In a tray sealer, a sprung lower roller presses a rubber carrier against a hot roller above. One of these parts holds each end of the lower roller and lets it move up and down. Heights are from the roller's axis, widths from the support's inner face.
- Bearing 6000 (10 x 26 x 8) lies flush with the inner face. The roller's 10 mm journal ends 9 mm in.
- Two fixed M6 screws stand upright, 29 mm before and behind the axis and 8 mm out from the inner face. The undersides of their heads are 8 mm up, and they rise from a bar whose top is 38 mm down.
- A spring round each screw, 10.5 mm across, pushes upward. It is 26 mm long in the working position.
- Travel is 2 mm up and 3 mm down, with a firm stop at both ends.
- The carrier passes overhead, 20 mm up.
- A side plate stands 23 mm out. Nearer, beside the support's lower end, a fork plate on the bar's end stands 17 mm out.
- Load: 150 N downward.
- It gets wet with sample and is wiped with alcohol.
- 800 a year, two per machine.

This block is a bearing housing, a slide and two stops in one. I mill it from 6061-T6, 16 mm thick, which stays 1 mm clear of the fork plate and 7 mm clear of the side plate.

The bearing seat is 26.02 mm across and 8 deep. Behind it, a 20 mm hole leaves a shoulder for the outer ring and clears the journal. The housing has a radius of 17 mm, so it stays 3 mm below the carrier.

An ear on each side slides on its screw through a 6.6 mm hole. The ears run from 6 mm above the axis to 12 below. Their tops thus meet the screw heads after 2 mm, and their undersides rest on the springs. Those 18 mm of guidance, three screw diameters, keep the support from tipping and jamming. Strength would need less: 75 N x 12 mm / (16 x 18² / 6) is about 1 MPa.

A 26 mm wide leg ends 35 mm below the axis. It lands on the bar after 3 mm, before the springs are shorter than 23 mm.

The model, in CadQuery:

```python
"""Idler support."""

import cadquery as cq

IDLER_BEARING = (10, 26, 8)
SLIP = 0.02
IDLER_SEAT = (IDLER_BEARING[1] + SLIP, IDLER_BEARING[2])
SUPPORT_T = 16
SUPPORT_R = 17
SUPPORT_L = 72
SUPPORT_LEG = 26
EAR_TOP, EAR_BOTTOM, ROD_S, ROD_HOLE = 6, -12, 29, 6.6
NIP_YIELD = 3
SPRING_L = 26

leg_length = SPRING_L - EAR_BOTTOM - NIP_YIELD

support = (
    cq.Workplane("XY")
    .circle(SUPPORT_R)
    .extrude(-SUPPORT_T)
    .moveTo(0, (EAR_TOP + EAR_BOTTOM) / 2)
    .rect(SUPPORT_L, EAR_TOP - EAR_BOTTOM)
    .extrude(-SUPPORT_T)
    .moveTo(0, -leg_length / 2)
    .rect(SUPPORT_LEG, leg_length)  # the leg is the lower stop
    .extrude(-SUPPORT_T)
)
support = (
    support.edges("|Z")
    .filter(lambda e: abs(e.Center().x) < SUPPORT_R and abs(e.Center().y) < SUPPORT_R)
    .fillet(5.5)
)
support = (
    support.edges("|Z")
    .filter(lambda e: abs(e.Center().x) > ROD_S or e.Center().y < -SPRING_L)
    .fillet(1.5)
)
support = (
    support.faces(">Z")
    .workplane(origin=(0, 0, 0))
    .cboreHole(IDLER_BEARING[1] - 6, IDLER_SEAT[0], IDLER_SEAT[1])
)

rod_holes = (
    cq.Workplane("XZ", origin=(0, EAR_TOP, -SUPPORT_T / 2))
    .pushPoints([(i * ROD_S, 0) for i in (-1, 1)])
    .circle(ROD_HOLE / 2)
    .extrude(EAR_TOP - EAR_BOTTOM)
)

result = support.cut(rod_holes)
```
